The still shaft at the cable end of a motorized conveyor roller carries the tube, takes the drive's torque to the rail and lets the cable out. Zero is the bearings' outer face; inward is positive.

- Two 6902 bearings, 15 mm bore: 0 to 14 mm.
- Motor holder, hexagonal socket 12.00 mm across flats: 14 to 27 mm.
- 3 mm rail and 7 mm clamp plate, hexagonal holes 11.3 to 11.8 mm: outward from -7 mm, or from -8 mm with play.
- Dust collar: -7 to -1 mm, snap bead of 14.4 mm bore at -5.3 mm.
- Cable, 5.8 mm. A soft sleeve plugs the inner end with a nose 8.8 mm across and 5 mm long.

Bearings and holder must not creep along the shaft. Loads are 350 N across the bearings and 2.9 N m either way. Dusty, indoors, 0 to 40 °C; 100,000 a year.

Everything here lies on one axis, so the shaft is turned and drilled from free-cutting steel bar. Both hexagons are milled and the bearing seat is ground to 15.005 mm.

The rail hexagon is 11.1 mm across flats, 0.2 mm under the tightest hole. Of its 15.5 mm, 13 mm stays useful after tip chamfer and play, enough for 10 mm of plates. Mid-rail to mid-bearings is 16.5 mm, so the bored hexagon sees 350 × 16.5 / 129 mm³ = 45 MPa, which this steel bears easily.

The inner hexagon, 12.04 mm, presses into the holder and passes on the torque. The 15 mm length has no collar, so the bearings are pressed on from the rail end. One circlip groove outside them and one behind the holder stop any creep; a third groove takes the collar's bead.

The 6.5 mm bore clears the cable, and its chamfered mouth spares the jacket. At the inner end it widens to 8.5 mm, which squeezes the sleeve's nose.

CAD program (build123d, mm):

```python
"""Fixed shaft."""

from math import radians, tan
from build123d import *

SHOULDER = 7  # out from the bearings' outer face; the rail lies against it or up to 1 beyond
HEX = 11.1  # 7/16 in hex roller shaft, for rail holes of 11.3 to 11.8
FIXED_OUT = 15.5
TIP_CHAMFER = 2.5
PRESS, BEARING_PRESS, SLIP, PLAY = 0.04, 0.005, 0.05, 0.3
EDGE = 0.5
MAIN_BORE = 15
MAIN_W = 7
PAIR = 2 * MAIN_W
GROOVE_D = 14.3
GROOVE_W = 1.1
TAIL_GROOVE_D = 11.5  # circlip DIN 471 12 x 1
DRIVE_HEX = 12
HEX_LEAD = 2
SOCKET_L = 13
TAIL_D, TAIL_L = DRIVE_HEX - SLIP, 3
CABLE_BORE, BELL_MOUTH, SLEEVE_SEAT, SLEEVE_SEAT_L, BORE_BREAK, DRILL_POINT = 6.5, 1, 8.5, 6, 0.3, 140
TIP_AT = -SHOULDER - FIXED_OUT
COLLAR_GROOVE_AT = -5.5
TAIL_AT = PAIR + SOCKET_L + 2 * SLIP
SLEEVE_AT = TAIL_AT + TAIL_L


def half_section(*points):
    """A profile of (radius, z) points, to revolve."""
    with BuildSketch(Plane.XZ) as profile:
        with BuildLine():
            Polyline(*points, close=True)
        make_face()
    return profile.sketch


def groove(radius, floor, z):
    """The points of a circlip groove in a rising profile."""
    return [(radius, z), (floor, z), (floor, z + GROOVE_W), (radius, z + GROOVE_W)]


def hexagon(across, z=0, spin=0):
    with BuildSketch(Plane.XY.offset(z)) as outline:
        RegularPolygon(across / 2, 6, major_radius=False, rotation=spin)
    return outline.sketch


seat, bore, tail, end = (MAIN_BORE + BEARING_PRESS) / 2, CABLE_BORE / 2, TAIL_D / 2, SLEEVE_AT
socket, floor = SLEEVE_SEAT / 2, end - SLEEVE_SEAT_L
with BuildPart() as shaft:
    extrude(hexagon(HEX, TIP_AT), FIXED_OUT)
    with BuildSketch(Plane.XY.offset(-SHOULDER)):
        Circle(MAIN_BORE)
    extrude(amount=SHOULDER + PAIR)
    extrude(hexagon(DRIVE_HEX + PRESS, PAIR), end - PAIR)
    revolve(half_section(
        (bore, TIP_AT + BELL_MOUTH), (bore + BELL_MOUTH, TIP_AT), (seat - TIP_CHAMFER, TIP_AT),
        (seat - PLAY, TIP_AT + TIP_CHAMFER - PLAY), (seat - PLAY, -SHOULDER), (seat, EDGE - SHOULDER),
        *groove(seat, GROOVE_D / 2, COLLAR_GROOVE_AT), *groove(seat, GROOVE_D / 2, -GROOVE_W),
        (seat, TAIL_AT - HEX_LEAD), *groove(tail, TAIL_GROOVE_D / 2, TAIL_AT),
        (tail, end - EDGE), (tail - EDGE, end), (socket + BORE_BREAK, end), (socket, end - BORE_BREAK),
        (socket, floor), (bore, floor - (socket - bore) / tan(radians(DRILL_POINT / 2)))), Axis.Z, mode=Mode.INTERSECT)

result = shaft.part
```
